- Covers the two hip drives behind the pelvis of a powered suit, and keeps hands and clothing out of their cranks.
- Datum: midway between the drives, on their common axis; x sideways, y back, z up.
- Rail in front: rear face at y −62, tapped M5 at x ±56, z 58.
- Drives and cranks slide sideways with the hips. In all they fill x 18 to 137 each side, within 56 mm of the axis.
- Their mounts pass out through both sides, from z −19 to 62, sliding 24 mm. They lie forward of y −33, and their 13 mm screw heads, at z 36, reach y −25.
- A 36 mm spring stands in the middle, reaching y 65, and leaves upward with the spine and two cable looms.
- A lead to each knee also comes out at the top and runs outward over the cover, tied to a mount glued on it at x ±104, y −29.
- It must come off from behind with one driver.
- 3 a year.

The contents set the shape: a box open to the front, 284 mm wide outside, with a 3 mm wall. Inside it is 139 mm to each side, 2 mm more than the cranks reach at the end of their slide, and 61 mm below and behind the axis, 5 mm more than they swing. The spring reaches further back than that, so a hump 94 mm wide carries the rear wall out to y 75 and leaves it 7 mm.

I print it in PA12. With the hump, the notches and the screw posts in one shell, a mould would be complicated, and only three are made a year. The sides are notched for the sliding mounts. A plain notch back to y −21 would clear their screw heads by 4 mm, but behind the mounts themselves it would leave a slot 12 mm wide, from z −24 to 65, and a finger put through it could reach the crank. So the notch stops at y −30, 3 mm behind the mount, and only from z 28 to 44 does a pocket run back to y −23, 2 mm behind the screw heads. A mount's two heads stand 13 mm apart, so one is always in the pocket or within 5 mm of it, and keeps a finger out. The notch's lower corner is rounded to 14 mm, like the mount's, which keeps the gap there under 5 mm; a 3 mm corner would leave 9 mm. The top is open over 88 mm for spine and looms.

Two 16 mm posts stand on the rail. Each has an 11 mm well, so a driver reaches its screw straight from behind. The knee leads are tied to the top, so their two ties must be releasable by hand, or the cover needs a cutter as well.

The model, in CadQuery:

```python
"""Pelvis cover. Over both hip drives, their cranks and the spine spring"""

import cadquery as cq

HIP_X = 135
HIP_SLIDE = (-3, 21)
BACK_Y = 240
CLEAR = {2.5: 2.9, 3: 3.4, 4: 4.5, 5: 5.5, 6: 6.6, 8: 9, 10: 11, 12: 13}
LUG_HALF = 13
HIP_DRIVE = (165, 850)
RAIL_Y = 91
RAIL_THICK = 12
COVER_SCREW = (56, 908)


def block(half, low, high, lower=0, upper=0):
    """A block from low to high (y, z), half to each side of x = 0, its rear edges rounded."""
    body = (
        cq.Workplane("XY", origin=(0, *low))
        .box(2 * half, high[0] - low[0], high[1] - low[1], centered=(True, False, False))
    )
    if lower:
        body = body.edges("|X and >Y and <Z").fillet(lower)
    if upper:
        body = body.edges("|X and >Y and >Z").fillet(upper)
    return body


def pegs(d, low, high):
    """A cylinder along y at each cover screw."""
    return (
        cq.Workplane("XZ", origin=(0, low, COVER_SCREW[1]))
        .pushPoints([(-COVER_SCREW[0], 0), (COVER_SCREW[0], 0)])
        .circle(d / 2)
        .extrude(low - high)
    )


(y, z), rear, half, wall = HIP_DRIVE, RAIL_Y + RAIL_THICK, HIP_X - LUG_HALF - 1 + HIP_SLIDE[1], 3


def side(w):
    return block(half - w, (126 - w, z - 64 + w), (y + 64 - w, 920 - w), 58 - w, 52 - w)


def hump(w):
    return block(47 - w, (y - w, z - 50 + w), (BACK_Y - w, 912 + 9 * w), 30 - w)


part = side(0).union(hump(0)).cut(side(wall)).cut(hump(wall))
part = part.cut(block(44, (100, z + 10), (210, 940)))  # spine and looms
part = part.cut(block(400, (120, 826), (135, 915), 14, 3))  # the hip mounts slide here, with no room for a finger
part = part.cut(block(400, (120, 878), (142, 894), 2, 2))  # and the heads of their screws here

webs = (
    cq.Workplane("XZ", origin=(0, 126, 915.5))
    .pushPoints([(-COVER_SCREW[0], 0), (COVER_SCREW[0], 0)])
    .rect(12, 7)
    .extrude(-20)
)
part = part.union(pegs(16, rear, rear + 42)).union(webs)
part = part.cut(pegs(CLEAR[5], rear - 1, rear + 6)).cut(pegs(11, rear + 6, rear + 126))

result = part.translate((0, -y, -z))
```
